- Clear front window of a headlight on a small toy drone, which often crashes into furniture.
- Datum: the front face of the reflector's flange, on the lamp's axis.
- Reflector: flange 14.4 mm across, light opening 10.4 mm across. The lens rests on this flange.
- Lamp: a 5 mm LED, whose tip ends 2 mm behind the datum.
- Barrel round the lens: bore 14.6 mm, ending 1.4 mm in front of the datum. The lens goes in from the front and may stand a little proud.
- Dry air, 5 to 40 °C.
- 400,000 a year, two on each craft.

The lens must be clear and take knocks, so I choose polycarbonate, which is far tougher than acrylic. It is injection moulded and gated at the rim, out of the light's way.

The disc is 14.4 mm across, which leaves 0.1 mm all round for glue in the 14.6 mm bore. Its rim is 1.4 mm thick and ends flush with the barrel. The back is flat, so it lies fully on the reflector's flange, and a 0.3 mm chamfer round the back edge leads it into the bore.

The front is slightly domed, 1.8 mm thick in the middle. The dome is 11.2 mm across and so covers the whole 10.4 mm light opening. The flat ring outside it gives a place to press while the glue sets.

CAD program (CadQuery, mm):

```python
"""Lamp lens. z = 0 on the reflector's flange, +z the way of the light."""

import math

import cadquery as cq

GLUE_PLAY = 0.2
LENS_D = 14.6
LENS_THICK = 1.4

r = (LENS_D - GLUE_PLAY) / 2
dome_h = 0.4
dome_r = r - 1.6
sphere_r = (dome_r**2 + dome_h**2) / (2 * dome_h)
mid_x = dome_r / 2
mid_z = LENS_THICK + dome_h - sphere_r + math.sqrt(sphere_r**2 - mid_x**2)

result = (
    cq.Workplane("XZ")
    .moveTo(0, 0)
    .lineTo(r - 0.3, 0)
    .lineTo(r, 0.3)
    .lineTo(r, LENS_THICK)
    .lineTo(dome_r, LENS_THICK)
    .threePointArc((mid_x, mid_z), (0, LENS_THICK + dome_h))
    .close()
    .revolve(360, (0, 0, 0), (0, 1, 0))
)
```
